Two of these bars, facing each other, carry 25 upright silicon wafers by their rims in an open steel rack. Each wafer is 100 mm across, 0.525 mm thick and weighs 0.093 N, and stands with its 32.5 mm flat up; the pitch is 4.76 mm. Measured in mm from the rack's middle plane and up from the bench, the wafers' axis must settle 58 high. The end plates are 124 apart, and M2 screws reach 3 mm into each end of the bar at (28.8, 21.1) and (36.2, 27.9). Rods 5 across run alongside at (33.5, 2.5) and (52.5, 39.55). Slot bottoms are to be 1.5 to 1.9 wide. The rack cools from 550 °C and shrinks more than silicon, and no wafer may jam even at a friction of 1. Baths must drain through. The shop makes 600 a year, and it must not matter which end the fitter puts first.

Jamming decides where the rim may touch. The screws set the bar at 43°. I let each wafer rest only on the lower of the bar's two long walls, 31° from plumb, where a vee locks at a friction of tan 59° = 1.66. The upper wall stays about 0.4 mm clear.

At the contact the rim slopes 31°, so the slot bottoms lean 12° from the bar's face and the wafer lies along the wall instead of on its corner. The other wall leans the opposite way, which makes the bar alike end for end.

It is milled from 316 flat bar, 25 × 12 × 124 mm. A 10 mm deep pocket from the back opens the slots for draining and leaves walls 2.5 mm thick. Slot bottoms are 1.63 mm wide and almost round, so a wafer settles in the middle. Wafers enter over the R1 tooth tips, so the slot ends need no bevel.

CAD program (CadQuery, mm):

```python
"""Lower comb. Alike either way round. Wafers enter it over the rounded tips.

Drawn level about its own middle: x runs along the bar, the teeth point to -z and the pocket opens to +z.
In the rack that middle lies 32.5 from the middle plane and 24.5 up, and the bar is tilted 43°, teeth up and inward.
"""

from math import cos, radians, sin, tan
import cadquery as cq

SLOTS, PITCH = 25, 4.76
ROOT_SPAN = 102.5  # with WIDTH and COMB_T, sets the slot depth: 8.25 at the middle of each long wall
SLOT_ANGLE = 8
MOUTH_W = 2.5  # between the teeth, in front of the flanks, which close to 1.6 at the bottom
TIP_R, ROOT_R = 1, 0.8
WIDTH = 110
INSIDE_L = 124  # between the plates: the length of every comb and rod
COMB_W, COMB_T = 25, 12
POCKET_L, POCKET_W, POCKET_DEPTH = 118, 20, 10
POCKET_R, FLOOR_R = 2.2, 1
EDGE_BREAK = 0.2
REST_ANGLE = 12  # slot bottoms deepen toward the bar's middle; on the lower wall they follow the wafer's rim
COMB_SCREW_PITCH = 10
SCREW_D = 2
OUTER_Y = WIDTH / 2
INNER_Y = OUTER_Y - COMB_T
SLOT_DEPTH = ROOT_SPAN / 2 - INNER_Y
ROOT_OUT = SLOT_DEPTH - COMB_T / 2  # of a slot's bottom, from the comb's middle
FLANK_L = SLOT_DEPTH - (COMB_T - POCKET_DEPTH)
ROOT_W = MOUTH_W - 2 * FLANK_L * tan(radians(SLOT_ANGLE / 2))
WALL_Y = (COMB_W + POCKET_W) / 4  # the middle of a pocket's long wall


def slot_profile():
    """One slot, its bottom at the origin."""
    points = [
        (-ROOT_W / 2, 0),
        (ROOT_W / 2, 0),
        (MOUTH_W / 2, FLANK_L),
        (MOUTH_W / 2, COMB_T),
        (-MOUTH_W / 2, COMB_T),
        (-MOUTH_W / 2, FLANK_L),
        (-ROOT_W / 2, 0),
    ]
    return cq.Sketch().polygon(points).vertices("<Y").fillet(ROOT_R)


rest_angle = radians(REST_ANGLE)
slot_plane = cq.Plane(
    origin=(0, WALL_Y, ROOT_OUT),
    xDir=(1, 0, 0),
    normal=(0, cos(rest_angle), -sin(rest_angle)),
)
slots = (
    cq.Workplane(slot_plane)
    .workplane(offset=-COMB_W)
    .rarray(PITCH, 1, SLOTS, 1)
    .placeSketch(slot_profile())
    .extrude(2 * COMB_W)
)

# half of the comb, then the whole
comb = (
    cq.Workplane("XY")
    .box(INSIDE_L, COMB_W / 2, COMB_T, centered=(True, False, True))
    .cut(slots)
    .edges("|Y")
    .edges("<Z")
    .edges("not(<X or >X)")
    .fillet(TIP_R)
    .mirror("XZ", union=True)
)

pocket = (
    cq.Workplane("XY", origin=(0, 0, COMB_T / 2))
    .rect(POCKET_L, POCKET_W)
    .extrude(-POCKET_DEPTH)
    .edges("|Z")
    .fillet(POCKET_R)
    .faces("<Z")
    .edges()
    .fillet(FLOOR_R)
)
comb = comb.cut(pocket)
pocket_rim = comb.faces(">Z").val().innerWires()[0].Edges()
comb = comb.newObject(pocket_rim).chamfer(EDGE_BREAK)

# tapped through into the pocket, which vents them
screw_holes = (
    cq.Workplane("YZ", origin=(-INSIDE_L / 2, 0, 0))
    .pushPoints([(-COMB_SCREW_PITCH / 2, 0), (COMB_SCREW_PITCH / 2, 0)])
    .circle(SCREW_D / 2)
    .extrude(INSIDE_L)
)

result = comb.cut(screw_holes)
```
